In a robot's wrist, a small belt-driven shaft turns the wave generator of the bend reducer. It runs at up to 3,000 rpm and passes 0.4 N m at peak. From the inner bearing's face toward the belt, two flanged bearings of 5 × 13 × 4 mm and a 7 mm spacer take up 15 mm; the inner rings are 7.5 mm across. A pulley hub with a 5 mm clamping bush takes the next 12.5 mm. The pulley's rim reaches back, so the belt pulls in the outer bearing's plane. On the other side, from 1 mm, sits the wave generator's hub, 10.5 mm long. Its 5 mm bore is round for the first 1.5 mm and then has a 0.5 mm flat, and two set screws hold it. Twenty a year, in a greased housing.

Torque is the only real load, since the belt pulls directly over a bearing. Where the flat weakens the shaft, taken as a 4.5 mm round, 0.4 N m gives about 22 MPa. A 5 mm shaft of C45 is ample, and there is no room for a key.

It is turned and then ground between centres, so both ends have a centre hole. The bearing and pulley side is 5.006 mm, for a light press in the inner rings. The other end is 5.00 mm, so the hub slides on. A collar 1 mm thick and 7.5 mm across separates them; it touches only the inner ring, and the hub butts against its other face. The flat is 0.5 mm deep and runs to the shaft's end, which gives one set screw a seat and keys the hub. The whole shaft is 39 mm long and oiled against rust.

The model, in FreeCAD:

```python
"""Bend input shaft."""

import FreeCAD as App
import Part
from FreeCAD import Vector

LEAD_IN = 0.3
BEARING_FIT = 0.006  # interference of a small ball bearing on its shaft, k5
BEARINGS = {"608": (8, 22, 7), "7000": (10, 26, 8), "F688": (8, 16, 5), "F695": (5, 13, 4), "6800": (10, 19, 5)}
FLAT = 0.5
REDUCER_11 = {"bore": 5, "hub_to": 10.5}
J5_BELT_W = 6
PULLEY_BOSS = 0.5
PULLEY_CHEEK = 1
BUSH_GAP = 0.5
BUSH_T = 2.5
SPACERS = {"F688": (10, 5), "F695": (7, 7)}  # outside and length
J5_COLLAR_D = 7.5
J5_COLLAR_T = 1


def pulley_length(belt_w):
    return PULLEY_BOSS + 2 * PULLEY_CHEEK + belt_w + 1


def turned(*points):
    """The half section (radius, z) of a round piece."""
    corners = [Vector(x, 0, z) for x, z in points]
    face = Part.Face(Part.makePolygon(corners + corners[:1]))
    return face.revolve(Vector(0, 0, 0), Vector(0, 0, 1), 360)


def flat_on_shaft(d, z0, z1):
    return Part.makeBox(d, d, abs(z1 - z0), Vector(d / 2 - FLAT, -d / 2, min(z0, z1)))


def centre_hole(z, inward):
    """For grinding between centres, 60 degrees."""
    return Part.makeCone(0.87, 0, 1.5, Vector(0, 0, z), Vector(0, 0, inward))


def input_shaft(bearing, collar_d, collar_t, inside, journal, belt_w):
    """From its collar at z = 0: two bearings and the pulley above, the wave generator below."""
    d, c = BEARINGS[bearing][0], LEAD_IN
    seat_r, end_r = (d + BEARING_FIT) / 2, d / 2
    top = journal + pulley_length(belt_w) + BUSH_GAP + BUSH_T
    low = -collar_t - inside
    shaft = turned(
        (0, low),
        (end_r - c, low),
        (end_r, low + c),
        (end_r, -collar_t),
        (collar_d / 2, -collar_t),
        (collar_d / 2, 0),
        (seat_r, 0),
        (seat_r, top - c),
        (seat_r - c, top),
        (0, top),
    )
    return shaft.cut(centre_hole(top, -1)), low


r = REDUCER_11
blank, end = input_shaft("F695", J5_COLLAR_D, J5_COLLAR_T, r["hub_to"], 2 * BEARINGS["F695"][2] + SPACERS["F695"][1], J5_BELT_W)
shaft = blank.cut(flat_on_shaft(r["bore"], end, -J5_COLLAR_T - 1))
shaft = shaft.cut(centre_hole(end, 1))

result = shaft.removeSplitter()
Part.show(result)
```
